One of these closes each end of a high-voltage coil, keeps its layers 20 mm from the blocks that clamp it, and spreads their pressure. Axes start at the limb's centre, y to the rear. The coil is a rounded oblong: outside x ±136, y -210 to 194; inside x ±107, y -177 to 161. Four blocks press on it, each 30 x 74 mm, at x ±55, y ±153. Leads come out at the rear, at x 0 and ±22. The coil has 4 mm oil ducts on its middle line. At the corners (centres x ±20, y 76 and -92; radius 101.5) they lie at 58° and 80° from the x axis, each 14° long; others lie on the front and rear flats, 28 mm long. Oil must pass. Hot oil, 10 kV, thrust in a short circuit. We need 3600 a year.

The ring must insulate at 10 kV in oil and bear the blocks without creeping, so it is laminated pressboard, 20 mm thick, routed to the coil's own outline. It then covers every layer.

At the rear a gap 70 mm wide lets the three leads out with more than 10 mm beside the outer ones. It also leaves the rear duct open.

Over the other ducts I drill 6 mm holes in pairs, 7° apart at the corners and 14 mm apart on the front flat. The blocks at x ±55 cover one hole of some pairs, but the other always stays open. At the rear 80° ducts the open one is the gap itself, so 16 holes remain.

The ring is the same at both ends of the coil, though only the top needs the gap for leads.

The model, in FreeCAD:

```python
"""End ring. Spreads the blocks' pressure over the HV layers; holes and the gap keep the ducts open, and the leads leave by the gap."""

from math import acos, cos, degrees, radians, sin

import FreeCAD as App
import Part
from FreeCAD import Vector

SIDES = (-1, 1)
PACKETS = ((140, 150), (130, 182), (110, 210), (90, 224), (70, 234), (50, 240))  # strip width, stack over it
CORE_W, CORE_T = PACKETS[0][0], PACKETS[-1][1]
COIL_FLAT = 40
LV_X = (73.5, 95)
HV_X = (107, 136)
END_RING_H = 20
END_RING_HOLE = 6
END_RING_GAP = 70
DUCT_W, DUCT_ANGLES, DUCT_SWEEP, DUCT_FLAT = 4, (58, 80), 14, 28
TUBE_LONG = (CORE_T - CORE_W) / 2
LV_LONG, HV_LONG = TUBE_LONG + DUCT_W, TUBE_LONG + 2 * DUCT_W
BAR_T = 8


def spread(count, pitch):
    """Evenly spaced places about zero."""
    return [(k - (count - 1) / 2) * pitch for k in range(count)]


def outline(arcs):
    """A closed outline of arcs (x, y, radius, from angle, to angle), counterclockwise, with lines between them."""
    curves = []
    for x, y, radius, first, last in arcs:
        turns = [radians(angle) for angle in (first, (first + last) / 2, last)]
        curves.append([Vector(x + radius * cos(t), y + radius * sin(t), 0) for t in turns])
    edges = []
    for k, points in enumerate(curves):
        edges.append(Part.makeLine(curves[k - 1][-1], points[0]))
        edges.append(Part.Arc(*points).toShape())
    return Part.Face(Part.Wire(edges))


def mirrored(half):
    """The arcs of a symmetric outline, from those of its right half."""
    return [*half, *[(-x, y, radius, 180 - last, 180 - first) for x, y, radius, first, last in reversed(half)]]


def coil_ends(long, front):
    """The y of the corner centres at the rear and at the front of a coil."""
    return long + COIL_FLAT / 2, -(long + COIL_FLAT / 2 + front)


def coil_face(half, long, front=0, bar=0, over=0):
    """The outline of a layer: front is what lies under it there, bar what it is drawn over."""
    x, r = COIL_FLAT / 2, half - COIL_FLAT / 2
    rear, nose = coil_ends(long, front)
    lean = degrees(acos(r / (r + bar)))
    ramp = [(x, nose - r - bar, over, -90, lean - 90)] if bar else []
    return outline(mirrored([*ramp, (x, nose, r + over, lean - 90, 0), (x, rear, r + over, 0, 90)]))


def over_lv(half):
    """An outline that runs round the LV coil and its finish bar."""
    return coil_face(LV_X[1], LV_LONG, BAR_T, BAR_T, half - LV_X[1])


def over_hv():
    return coil_face(HV_X[1], HV_LONG, 2 * BAR_T)


def wound(inside, outside, height):
    up = Vector(0, 0, height)
    return outside.extrude(up).cut(inside.extrude(up))


# The ends and the corner radius of the HV winding's middle layer
rear, front = coil_ends(HV_LONG - DUCT_W / 2, 2 * BAR_T)
r = (sum(HV_X) - COIL_FLAT) / 2

blank = wound(over_lv(HV_X[0]), over_hv(), END_RING_H)
angles = [radians(angle + turn) for angle in DUCT_ANGLES for turn in spread(2, DUCT_SWEEP / 2)]
places = [
    Vector(side * (COIL_FLAT / 2 + r * cos(angle)), y + out * r * sin(angle), 0)
    for y, out in ((rear, 1), (front, -1))
    for side in SIDES
    for angle in angles
]
places += [Vector(x, front - r, 0) for x in spread(2, DUCT_FLAT / 2)]

gap = Part.makeBox(END_RING_GAP, 2 * HV_X[1], END_RING_H, Vector(-END_RING_GAP / 2, 0, 0))
holes = [Part.makeCylinder(END_RING_HOLE / 2, END_RING_H, place) for place in places]

result = blank.cut(gap).cut(holes)
Part.show(result)
```
